Both turning joints of a fire monitor end on hard stops, sized for 700 N m. Design one piece for three places, 600 a year.

Datum: the joint's axis and the seat face. Each seat has a 12 mm hole, 13 mm deep, at radius 70.5 mm, and two M5 threads 10.5 mm deep on that radius, 10° either side.

On one joint two of these pieces face each other from parallel seats 25 mm apart. Starting opposite one another, they must meet after 176° either way. Another part passes 17 mm above one seat. Keep between radius 61 and 80 mm.

On the other joint a cast aluminium lug strikes the end of the piece, from about 2 mm above the seat upward. Its flat passes radius 70.5 mm at 16° from the piece's middle line, and lies at 21° to that line. The place is damp.

At radius 70.5 mm, 700 N m is a blow of 9.9 kN. I mill the piece from stainless 420 and harden it. It is a ring segment from radius 63 to 78 mm, with a foot 8.5 mm high and a tooth up to 15 mm. That passes under the part at 17 mm and lets two facing teeth overlap by 5 mm.

The flanks point at the joint's axis, so the teeth meet over their full 15 mm width. They lean 30°, which widens the tooth to 9.5 mm at its root. Pushed at mid-contact, the root sees at most about 175 MPa. At mid-contact each tooth is 4° wide, which gives the 176°.

A pin 11.9 mm across and 12 mm long, in one piece with the foot, takes the thrust. The two M5 screws only hold the foot down. Both ends of the foot are cut at 21° to lie flat on the lug.

CAD program (CadQuery, mm):

```python
"""Stop tooth. Drawn about the joint's axis; its flanks are radial, so that two teeth meet over their whole width"""

import math
import cadquery as cq

LEAD_IN = 1
DRAFT = 1.5
CLEARANCE = {3: 3.4, 4: 4.5, 5: 5.5, 6: 6.6, 8: 9, 10: 10.5}
COUNTERBORE = {4: 8, 5: 9.5, 6: 10.5}
PAN_CLOCK = 164.5  # degrees; with TILT_RANGE and DRAFT it sets the 21° of the foot's ends
PAN_RANGE = (-176, 176)
TILT_RANGE = (-86, 46)
STOP_REACH, STOP_SPAN, STOP_FOOT, STOP_TIP, STOP_OVERLAP, STOP_LEAN = (63, 78), 16, 8.5, 15, 5, 30  # radii, half the foot in degrees, heights, lean of the flanks
STOP_R, STOP_ANGLE = sum(STOP_REACH) / 2, 270 - PAN_CLOCK  # middle radius; the piece's place round its joint, in degrees
STOP_PIN_D = 12
STOP_PIN_L = 12
STOP_PIN_PLAY = 0.1
STOP_SEAT = 3
STOP_SCREW_ANGLE = 10


def polar(radius, angle):
    return radius * math.cos(math.radians(angle)), radius * math.sin(math.radians(angle))


STOP_SCREWS = [polar(STOP_R, way * STOP_SCREW_ANGLE) for way in (-1, 1)]
STOP_END = polar(STOP_R, -STOP_SPAN)  # middle of the foot's end, which lies flat on the cast lug


def stop_plan(height):
    """The ring between the foot's two ends, raised to a height."""
    (x, y), (run, rise) = STOP_END, polar(STOP_TIP, -STOP_ANGLE - TILT_RANGE[0] - DRAFT)
    ends = (
        cq.Workplane("XY")
        .polyline([(x - run, y - rise), (x + run, y + rise), (x + run, -y - rise), (x - run, rise - y)])
        .close()
        .extrude(height)
    )
    return cq.Workplane("XY").circle(STOP_REACH[1]).circle(STOP_REACH[0]).extrude(height).intersect(ends)


# everything beyond one leaning flank
flank = (
    cq.Workplane(cq.Plane(origin=(STOP_R, 0, STOP_TIP - STOP_OVERLAP / 2), xDir=(1, 0, 0), normal=(0, *polar(1, STOP_LEAN))))
    .rect(4 * STOP_TIP, 4 * STOP_TIP)
    .extrude(2 * STOP_TIP)
    .rotate((0, 0, 0), (0, 0, 1), (180 - PAN_RANGE[1]) / 2)
)

pin = (
    cq.Workplane("XY")
    .center(STOP_R, 0)
    .circle((STOP_PIN_D - STOP_PIN_PLAY) / 2)
    .extrude(-STOP_PIN_L)
    .faces("<Z")
    .chamfer(LEAD_IN)
)

tooth = stop_plan(STOP_TIP).cut(flank).cut(flank.mirror("XZ")).union(stop_plan(STOP_FOOT)).union(pin)
tooth = (
    tooth.copyWorkplane(cq.Workplane("XY", origin=(0, 0, STOP_FOOT)))
    .pushPoints(STOP_SCREWS)
    .cboreHole(CLEARANCE[5], COUNTERBORE[5], STOP_FOOT - STOP_SEAT)
)

result = tooth
```
